Design the housing of a small water gear pump that sits on the nose of its motor. Datum: the motor's front face and its shaft's axis.

The motor is 15.5 mm round with two flats 12 mm apart, a nose of 4.5 × 1 mm and a 1.5 mm shaft. A lip seal, 5 mm outside and 2 mm high, keeps water off it. Two gears, 8.0 mm over the tips and 2.9 mm wide, run at 7.0 mm centres in line with the flats. The second turns on a steel pin, 1.5 × 6 mm, which must stand 1 mm into the cover.

The cover's flat face lies 7.3 mm ahead of the datum. It has ports midway between the gears, 3.1 mm to either side of their centre line, and two 2.4 mm holes 12.9 mm either way from that midpoint, along the line. Tapping screws, 2.2 × 6.5 mm, hold it down through its 2.1 mm plate. An O-ring of 1.5 mm cord, 15 mm inside, seals it. A rest on the frame lies 8.05 mm from the centre line, beside the housing.

20 kPa, 9,000 rpm in short bursts, 100,000 a year.

Gears rub on the housing in water with no other lubricant, so it is moulded in acetal, which slides well and takes up almost no water.

The chamber is two bores of 8.24 mm, 3.1 mm deep. That leaves 0.12 mm at the tips and 0.1 mm at each face: loose enough to mould, at the price of leakage. A slot 2 mm wide links the gears' mesh to the ports.

The O-ring groove runs 6 mm from the gear axes and is 1.17 mm deep, so the cord is squeezed by 22%. A land of 0.9 mm separates it from the chamber.

A sleeve 3 mm deep grips the motor's case, and its flats stop the housing from turning. The lip seal sits in a 5 mm bore between motor and gears. The pin is pressed into a 1.46 mm hole, 1.9 mm deep in the chamber's floor, and the cover steadies its other end.

Tapping screws for the cover go into pilot holes 5.3 mm deep. The sides are 8 mm from the gears' line and meet the rest with 0.05 mm to spare.

CAD program (build123d, mm):

```python
"""Pump body."""

import math
from build123d import *

SIDES = (-1, 1)
DRAFT = 0.6
PILOT_D = 1.75
MOTOR_D = 15.5
MOTOR_FLATS = 12
SHAFT_D = 1.5
MODULE = 0.5
TEETH = 14
TIP_PLAY = 0.12
CENTRES = MODULE * TEETH
PUMP_BACK = 3.3
PUMP_FLOOR = 4.2
PUMP_TOP = 7.3
PUMP_R = 8
PORT_Y = 3.1
PUMP_SCREW = 12.9
RING_R = 6
CORD_D = 1.5
LIP_SEAL_D = 5
PIN_L = 6
PUMP_SCREWS = [(CENTRES / 2 + s * PUMP_SCREW, 0) for s in SIDES]


def lean(length, draft=DRAFT):
    return abs(length) * math.tan(math.radians(draft))


def turned(*profile):
    """A solid of revolution about Z from (radius, height) points."""
    return Solid.revolve(Face(Wire.make_polygon([(r, 0, z) for r, z in profile])), 360, Axis.Z)


def peg(tip, root, d, draft=DRAFT):
    """A boss or hole that is d across at its tip and widens by the draft toward its root."""
    way = Vector(root) - Vector(tip)
    plane = Plane(tip, z_dir=way)
    return Solid.make_cone(d / 2, d / 2 + lean(way.length, draft), way.length, plane) if draft else Solid.make_cylinder(d / 2, way.length, plane)


def peg_z(at, tip, root, d, draft=DRAFT):
    return peg((*at, tip), (*at, root), d, draft)


def pilot(mouth, floor):
    """A cored hole for a tapping screw, with its lead-in."""
    way = Vector(floor) - Vector(mouth)
    r, deep = PILOT_D / 2, way.length
    return Plane(mouth, z_dir=way) * turned((0, -0.01), (r + 0.3, -0.01), (r, 0.3), (r - lean(deep, 0.5), deep), (0, deep))


def stadium(length, width, at=(0, 0), angle=0):
    with BuildSketch() as s:
        with Locations(at):
            SlotOverall(length, width, rotation=angle)
    return s.face()


def motor_outline(grow=0.0):
    with BuildSketch() as s:
        Circle(MOTOR_D / 2 + grow)
        Rectangle(2 * MOTOR_D, MOTOR_FLATS + 2 * grow, mode=Mode.INTERSECT)
    return s.face()


def racetrack(radius):
    return stadium(CENTRES + 2 * radius, 2 * radius, (CENTRES / 2, 0))


def pump_outline():
    with BuildSketch() as s:
        add(racetrack(PUMP_R))
        add(stadium(2 * PUMP_SCREW + 5, 5, (CENTRES / 2, 0)))
    return s.face()


with BuildPart() as p:
    extrude(Pos(0, 0, PUMP_TOP) * pump_outline(), PUMP_TOP - PUMP_BACK, dir=(0, 0, -1), taper=DRAFT)
    extrude(Pos(0, 0, PUMP_TOP) * motor_outline(1.2), PUMP_TOP + 3, dir=(0, 0, -1), taper=DRAFT)  # sleeve for the motor
    extrude(motor_outline(-0.02), 3, dir=(0, 0, -1), mode=Mode.SUBTRACT)
    extrude(motor_outline(-0.5), PUMP_BACK, dir=(0, 0, 1), taper=DRAFT, mode=Mode.SUBTRACT)
    add([peg_z((0, 0), 0, PUMP_BACK, LIP_SEAL_D + 2.2), peg_z((CENTRES, 0), 1, PUMP_BACK, 3.8), *(peg_z(at, 1.2, PUMP_BACK, 4.6) for at in PUMP_SCREWS)])
    with BuildSketch(Plane.XY.offset(PUMP_FLOOR)):  # gear chamber and ports
        with Locations((0, 0), (CENTRES, 0)):
            Circle(CENTRES / 2 + MODULE + TIP_PLAY)
        add(stadium(2 * PORT_Y + 2, 2, (CENTRES / 2, 0), 90))
    extrude(amount=5, mode=Mode.SUBTRACT)
    with BuildSketch(Plane.XY.offset(PUMP_TOP)):  # O-ring groove
        add(racetrack(RING_R + 0.65 * CORD_D))
        add(racetrack(RING_R - 0.65 * CORD_D), mode=Mode.SUBTRACT)
    extrude(amount=-0.78 * CORD_D, mode=Mode.SUBTRACT)
    add(turned((0, 0), (LIP_SEAL_D / 2 + 0.3, 0), (LIP_SEAL_D / 2, 0.4), (LIP_SEAL_D / 2, PUMP_BACK), (0.95, PUMP_BACK), (0.95, PUMP_TOP), (0, PUMP_TOP)), mode=Mode.SUBTRACT)
    add(peg_z((CENTRES, 0), PUMP_TOP + 1 - PIN_L, PUMP_TOP, SHAFT_D - 0.04, 0), mode=Mode.SUBTRACT)
    add([pilot((x, y, PUMP_TOP), (x, y, 2)) for x, y in PUMP_SCREWS], mode=Mode.SUBTRACT)

result = p.part
```
